Needed: the top plate of a quadcopter's centre, closing the frame over four arms and carrying the circuit boards and body shell. Datum: plate centre; x to the left, y to the rear; arms at 45 degrees.

- Arm screws, M3: radius 40.4 mm, 3 mm either side of each arm's line, and 45.6 mm on the line.
- Board screws, M3, on a 30.5 mm square, each with a knurled press nut for a 4.2 mm hole.
- Shell screws, M3, from below at (±11.5, -24) and (±13.5, 27).
- Twelve motor leads rise at x = ±17.2, within 10 mm of y = 0.
- A 10 mm capacitor lies through the plate's level, axis at x = -4.7, from y = 19.5 to 32. Its two legs rise through that level at y = 17.8, to the board above.
- Two 3.4 mm battery leads run rearward beside it and must be tied down at y = 22.
- Bare solder joints hang less than 3 mm above the plate.
- The lower plate can carry the motors' thrust alone.

Solder joints less than 3 mm away call for an insulator, and the load is light, so I take 1.5 mm phenolic laminate. It is routed, which needs no tool of its own, and the openings get corners of 1.3 mm radius for a small cutter.

Two windows, 8 x 21.6 mm, let the motor leads through. A bay open to the rear clears the capacitor by 0.2 mm on one side and 1.2 mm on the other. Next to it I leave a finger 6.8 mm wide, exactly two battery leads, between the bay and a 2.6 x 5 mm slot. A cable tie round the finger then takes any pull on the leads before it reaches their joints.

The plate widens to a 40 mm apron at front and rear, ending 4.5 mm beyond the shell screws. Their holes are 3.4 mm, to allow for a printed shell, while the arm screws get 3.2 mm. Five hexagonal openings lighten the middle.

The part in FreeCAD (millimetres):

```python
"""Upper plate."""

import math
import FreeCAD as App
import Part
from FreeCAD import Vector

SIDES = (-1, 1)
M3_CLEAR = 3.2
M3_FREE = 3.4
PRESS_NUT_HOLE = 4.2
ARM_W = 10
UPPER_T, UPPER_WAIST = 1.5, 25
ROOT_R, ROOT_PITCH, LOBE_R, ROOT_TIP = 40.4, 6, 3.6, 50.2
NECK_R, NECK_T = 36.2, 6
ROOT_HOLES = [(ROOT_R, -ROOT_PITCH / 2), (ROOT_R, ROOT_PITCH / 2), (ROOT_R + ROOT_PITCH * math.sin(math.radians(60)), 0)]
STACK_PITCH = 30.5  # the standard square of 36 mm flight boards
ROUT_R = 1.3
CORE_CELL = 7.5
CORE_PITCH = 10
LEAD_WINDOW_X, LEAD_WINDOW_W, LEAD_WINDOW_L = 17.5, 8, 21.6  # motor leads rise through these
POD_FRONT, POD_REAR, APRON_W, APRON_RIM = (11.5, -24), (13.5, 27), 40, 4.5  # the pod's screws, in an apron at each end of the upper plate
POD_HOLES = [(side * x, y) for x, y in (POD_FRONT, POD_REAR) for side in SIDES]
BAY_X, BAY_FROM, FINGER_X, FINGER_END = (-9.9, 9.6), 16.5, 1.5, 26  # a bay for the capacitor, and beside it a finger that the battery leads are tied to
SUPPLY_D = 3.4
TIE_Y = 22
TIE_SLOT = (2.6, 5)

UP = Vector(0, 0, 1)


def prism(points):
    """A closed outline of straight lines, as thick as the plate."""
    corners = [Vector(x, y, 0) for x, y in points]
    return Part.Face(Part.makePolygon(corners + corners[:1])).extrude(UP * UPPER_T)


def disc(radius, x=0, y=0):
    return Part.makeCylinder(radius, UPPER_T, Vector(x, y, 0))


def around(shape, start=0):
    """Four copies of the shape around the plate's centre."""
    return [shape.rotated(Vector(0, 0, 0), UP, start + 90 * i) for i in range(4)]


def upright(shape):
    return [e for e in shape.Edges if e.BoundBox.ZLength > UPPER_T / 2]


def eased(face, inner, outer):
    """The face with its inside and outside corners rounded."""
    return face.makeOffset2D(inner).makeOffset2D(-inner - outer).makeOffset2D(outer)


def cell(across, corner):
    radius = across / 2 / math.cos(math.radians(30))
    angles = [math.radians(30 + 60 * i) for i in range(6)]
    hexagon = prism([(radius * math.cos(a), radius * math.sin(a)) for a in angles])
    return hexagon.makeFillet(corner, upright(hexagon))


def root_head():
    """The head that three screws hold, alike on the arms and both centre plates."""
    half = [(NECK_R - 1, NECK_T - 0.5), (ROOT_R, NECK_T), (ROOT_TIP, ARM_W / 2)]
    root = prism([(r, -t) for r, t in half] + half[::-1])
    return root.multiFuse([disc(LOBE_R, x, y) for x, y in ROOT_HOLES[:2]]).removeSplitter()


def cross_face(waist, *more):
    """A centre plate's outline: four roots joined by hollow arcs, and any more bodies."""
    neck = App.Rotation(UP, 45).multVec(Vector(NECK_R, -NECK_T, 0))
    arc = ((neck.x - waist) ** 2 + neck.y**2) / (2 * (neck.x - waist))
    cross = disc(neck.Length).cut(around(disc(arc, waist + arc)))
    cross = cross.multiFuse(around(root_head(), 45) + list(more)).removeSplitter()
    bottom = min(cross.Faces, key=lambda f: f.CenterOfMass.z)
    return eased(Part.Face(bottom.OuterWire), 2, 0.8)


front, rear, (right, left) = POD_FRONT[1] - APRON_RIM, POD_REAR[1] + APRON_RIM, BAY_X
aprons = Part.makeBox(APRON_W, rear - front, UPPER_T, Vector(-APRON_W / 2, front, 0))
plate = cross_face(UPPER_WAIST, aprons).extrude(UP * UPPER_T)

# the bay runs out through the rear rim
bay = prism([(right, BAY_FROM), (FINGER_X, BAY_FROM), (FINGER_X, FINGER_END), (left, FINGER_END), (left, rear + 1), (right, rear + 1)])
plate = plate.cut(bay).removeSplitter()
bay_corners = [
    e for e in upright(plate)
    if right - 0.01 < e.CenterOfMass.x < left + 0.01 and BAY_FROM - 0.01 < e.CenterOfMass.y < rear + 0.01
]
plate = plate.makeFillet(ROUT_R, bay_corners)

core = cell(CORE_CELL, ROUT_R)
cuts = [core]
for sx in SIDES:
    for sy in SIDES:
        cuts.append(core.translated(Vector(sx * CORE_PITCH / 2, sy * CORE_PITCH * math.sqrt(3) / 2, 0)))

for side in SIDES:
    corner = Vector(side * LEAD_WINDOW_X - LEAD_WINDOW_W / 2, -LEAD_WINDOW_L / 2, 0)
    window = Part.makeBox(LEAD_WINDOW_W, LEAD_WINDOW_L, UPPER_T, corner)
    cuts.append(window.makeFillet(ROUT_R, upright(window)))

tie_r = TIE_SLOT[0] / 2
tie_x = FINGER_X + 2 * SUPPLY_D + tie_r
low, high = TIE_Y - TIE_SLOT[1] / 2 + tie_r, TIE_Y + TIE_SLOT[1] / 2 - tie_r
a, b = Vector(tie_x + tie_r, low, 0), Vector(tie_x + tie_r, high, 0)
c, d = Vector(tie_x - tie_r, high, 0), Vector(tie_x - tie_r, low, 0)
tie_slot = Part.Wire([
    Part.LineSegment(a, b).toShape(),
    Part.Arc(b, Vector(tie_x, high + tie_r, 0), c).toShape(),
    Part.LineSegment(c, d).toShape(),
    Part.Arc(d, Vector(tie_x, low - tie_r, 0), a).toShape(),
])
cuts.append(Part.Face(tie_slot).extrude(UP * UPPER_T))

for x, y in ROOT_HOLES:
    cuts += around(disc(M3_CLEAR / 2, x, y), 45)
cuts += [disc(PRESS_NUT_HOLE / 2, sx * STACK_PITCH / 2, sy * STACK_PITCH / 2) for sx in SIDES for sy in SIDES]
cuts += [disc(M3_FREE / 2, x, y) for x, y in POD_HOLES]

result = plate.cut(cuts).removeSplitter()
Part.show(result)
```
